This is the lowest plate of a 7-inch quadcopter frame; we need 5,000 a year. Measure from the centre of the board stack, x to the nose.

- Four arm roots and a spacer lie on it. Eight M3 screws come up through it at (±15.25, ±15.25) and (±10, ±10), with 5.7 mm heads below, each pulling 1,330 N.
- The spacer's sides are at y = ±15.25 for 7 mm either way of x = 0. They must be reachable for a gripper that squares the stack.
- M3 standoffs, 5 mm across, stand at (73, ±11) and (43, ±10).
- Two upright 2 mm camera plates have tabs 9.6 mm long, centred at (58, ±10.6).
- An upright 2 mm rib, from x = -27.5 to -11.5 at y = 0, has a 6.0 mm tab centred at x = -19.5. It must hold by itself during assembly.

Each arm carries 18 N of thrust, 138.5 mm beyond its outer screw. The plate lands on grass and stones.

The plate must close the arm clamp and carry the camera bay, so it is one flat piece of 2.5 mm carbon laminate, routed and drilled.

Around the clamp it is 42 mm wide, which leaves 5.75 mm from the outer screws' centres to the side edges. At the waist it nips in to y = ±15.25, flush with the spacer, for the gripper. The nose is only 28 to 30 mm wide, enough to seat the standoffs, and has a cross-ribbed window between the camera plates to save mass.

Screw holes are 3.2 mm with a 0.3 mm lead-in on the underside. A head then bears on about 14 mm², or 94 MPa.

The camera slots are 9.65 × 2.1 mm, so the tabs drop in with 0.05 mm of play lengthwise. The rib's slot is 5.96 mm long, 0.04 mm tight, so the rib stays put. All these slots have 1.8 mm corner reliefs, because a round cutter can't leave square corners. A narrow tongue at the rear carries the rib's tail.

The model, in CadQuery:

```python
"""Bottom plate. With its underside up, where the screws go in."""

import math
import cadquery as cq

PLATE_T = 2.0
BOTTOM_T = 2.5
M3_CLEAR = 3.2
LEAD_IN = 0.3  # under the screw heads
LONG_POSTS = [(73, 11), (43, 10)]
MAIN_STACK, SMALL_STACK = 30.5, 20.0
OUTER, INNER = MAIN_STACK / 2, SMALL_STACK / 2
CENTRE_HOLE = 7.0
TAB_PLAY = 0.05  # lengthwise, between faces that the finish pass cuts
SHEET_PLAY = 0.1  # across, for sheet that is within 0.08 of its thickness
TAB_SLOT_W = PLATE_T + SHEET_PLAY
RELIEF_D = 1.8  # corner reliefs are wide enough for the one cutter that routs the whole plate
WINDOW_R, RIB_W = 0.9, 1.5
BRACE_X = -19.5
BRACE_TAB = 6.0
BRACE_PRESS = 0.04  # the tab is this much longer than its slot
CAMERA_W, CAMERA_PLAY = 19.0, 0.2
CAMERA_X = (LONG_POSTS[0][0] + LONG_POSTS[1][0]) / 2
CAMERA_Y = (CAMERA_W + CAMERA_PLAY + PLATE_T) / 2
CAMERA_TAB = 9.6
NOSE_Y = 14.0
LOBE_Y = 21.0
NOSE = [(69.5, NOSE_Y, 2), (71.5, 15, 3), (76.6, 15, 3.8)]
WAIST = [(-12.7, LOBE_Y, 3), (-7, OUTER, 3), (7, OUTER, 3), (12.7, LOBE_Y, 3)]
BOTTOM_TAIL = [(-27.5, 5, 3), (-LOBE_Y, 9, 5), (-LOBE_Y, LOBE_Y, 4)]
BOTTOM_OUTLINE = [*BOTTOM_TAIL, *WAIST, (17.5, LOBE_Y, 3), (27.5, NOSE_Y, 22), *NOSE, (77.4, 5.5, 0.8), (73.5, 5.5, 2)]
NOSE_WINDOW = (46, 57.3, 67.4, 25, 4.3, 4.3)


def both_sides(places):
    return [(x, side * y) for x, y in places for side in (1, -1)]


def square(half, x=0):
    return both_sides([(x + half, half), (x - half, half)])


def rounded(corners):
    """A plate from corners (x, y, radius)."""
    points = [cq.Vector(x, y) for x, y, _ in corners]
    arcs = []
    for i, (_, _, r) in enumerate(corners):
        corner = points[i]
        back = (points[i - 1] - corner).normalized()
        ahead = (points[(i + 1) % len(points)] - corner).normalized()
        half_angle = back.getAngle(ahead) / 2
        reach = r / math.tan(half_angle)
        middle = corner + (back + ahead).normalized() * (r / math.sin(half_angle) - r)
        arcs.append((corner + back * reach, middle, corner + ahead * reach))
    outline = cq.Workplane("XY").moveTo(arcs[-1][2].x, arcs[-1][2].y)
    for start, middle, end in arcs:
        outline = outline.lineTo(start.x, start.y).threePointArc((middle.x, middle.y), (end.x, end.y))
    return outline.close().extrude(BOTTOM_T)


def symmetric(half):
    """A plate from the corners of its left half."""
    return rounded([(x, -y, r) for x, y, r in half] + half[::-1])


def cross_window(rear, cross, front, angle, rear_half, front_half):
    """Four triangular openings between two crossing ribs."""
    slope = math.tan(math.radians(angle))
    lift = RIB_W / 2 / math.cos(math.radians(angle))
    window = rounded([(cross, lift, WINDOW_R), (cross + (front_half - lift) / slope, front_half, WINDOW_R), (cross - (rear_half - lift) / slope, rear_half, WINDOW_R)])
    window = window.mirror("XZ", union=True)
    for end, way in ((rear, -1), (front, 1)):
        half = abs(end - cross) * slope - lift
        window = window.union(rounded([(cross + way * lift / slope, 0, WINDOW_R), (end, -way * half, WINDOW_R), (end, way * half, WINDOW_R)]))
    return window


def tab_slot(length):
    """A slot for a tab, with its corners relieved."""
    return (
        cq.Workplane("XY")
        .rect(length - RELIEF_D, TAB_SLOT_W)
        .extrude(BOTTOM_T)
        .rarray(length - RELIEF_D, 1, 2, 1)
        .slot2D(PLATE_T + RELIEF_D, RELIEF_D, 90)
        .extrude(BOTTOM_T)
    )


camera_slot, brace_slot = tab_slot(CAMERA_TAB + TAB_PLAY), tab_slot(BRACE_TAB - BRACE_PRESS)
plate = symmetric(BOTTOM_OUTLINE).cut(cross_window(*NOSE_WINDOW))
for x, y in both_sides([(CAMERA_X, CAMERA_Y)]):
    plate = plate.cut(camera_slot.translate((x, y, 0)))
plate = plate.cut(brace_slot.translate((BRACE_X, 0, 0)))

result = (
    plate.faces(">Z")
    .workplane(origin=(0, 0, 0))
    .hole(CENTRE_HOLE)
    .pushPoints(square(OUTER) + square(INNER) + both_sides(LONG_POSTS))
    .cskHole(M3_CLEAR, M3_CLEAR + 2 * LEAD_IN, 90)
)
```
